- Sets the strength or mode of a lifting suit by hand, often by feel.
- Spindle: 6 mm, with a flat 1.5 mm from its axis. It ends 8 mm above the panel, which is the datum; the flat begins 0.8 mm above the panel.
- The spindle turns 300° between end stops, in 11 detents. The setting is read on the side opposite the flat.
- Panel marks: ticks round the spindle, from 8.8 to 11.2 mm radius, not to be hidden.
- The next spindle is 27 mm away.
- It must not rub on the panel, nor pull off by hand, yet come off with a hex key; an M3 × 5 set screw is in stock.
- Rain, sweat, dirty fingers.
- 300 a year.

The setting must be felt as well as seen, so a raised pointer crosses a round base. Both are sintered in one piece from PA12.

The base is 15 mm across and inside the ring of ticks. The pointer tapers from 4.4 to 2.4 mm and reaches 9.5 mm from the axis, just over the ticks' inner ends. The knob is 11 mm high in all, enough to pinch.

The bore copies the flatted spindle with 0.1 mm of play, so the knob goes on only one way round and the pointer always shows the true setting. It is 7.2 mm deep, which keeps the knob 0.8 mm off the panel.

Opposite the pointer, 4 mm up, a 4 mm pocket takes a threaded M3 insert, because a thread cut in nylon would wear with repeated tightening. The set screw bears on the spindle's flat.

The model, in CadQuery:

```python
"""Knob. z = 0 is its underside, 0.8 mm above the panel."""

import math
import cadquery as cq

KNOB_D = 15
KNOB_H = 11
KNOB_Z = 0.8
SPINDLE_D, SPINDLE_FLAT, SPINDLE_TOP, SET_SCREW_Z, SET_SCREW, INSERT = 6, 1.5, 8, 4, (3, 5), (4, 4)

CLEAR = {2.5: 2.9, 3: 3.4, 4: 4.5, 5: 5.5, 6: 6.6}


def spindle_section(play):
    r, flat = SPINDLE_D / 2 + play, SPINDLE_FLAT + play
    half = math.sqrt(r**2 - flat**2)
    return cq.Workplane("XY").moveTo(-flat, -half).threePointArc((r, 0), (-flat, half)).close()


side = math.hypot(1, KNOB_H - 5)  # length of the sloping side, chamfered by 1 at its top
body = (
    cq.Workplane("XZ")
    .polyline([
        (0, 0),
        (KNOB_D / 2, 0),
        (KNOB_D / 2, 3),
        (KNOB_D / 2 - 1 + 1 / side, KNOB_H - 2 - (KNOB_H - 5) / side),
        (KNOB_D / 2 - 2, KNOB_H - 2),
        (0, KNOB_H - 2),
    ])
    .close()
    .revolve(360, (0, 0, 0), (0, 1, 0))
)

pointer = (
    cq.Workplane("XY", origin=(0, 0, 4))
    .polyline([(-6, -2.2), (9.5, -1.2), (9.5, 1.2), (-6, 2.2)])
    .close()
    .extrude(KNOB_H - 4)
    .edges("|Z")
    .fillet(1)
)

# a set screw bears on the spindle's flat
set_screw = cq.Workplane("YZ", origin=(0, 0, SET_SCREW_Z)).circle(CLEAR[3] / 2).extrude(-KNOB_D)
pocket = (
    cq.Workplane("YZ", origin=(-SPINDLE_FLAT - SET_SCREW[1] + INSERT[1], 0, SET_SCREW_Z))
    .circle(INSERT[0] / 2)
    .extrude(-INSERT[1] - 2)
)

result = (
    body.union(pointer)
    .cut(spindle_section(0.1).extrude(SPINDLE_TOP - KNOB_Z))
    .cut(set_screw)
    .cut(pocket)
)
```
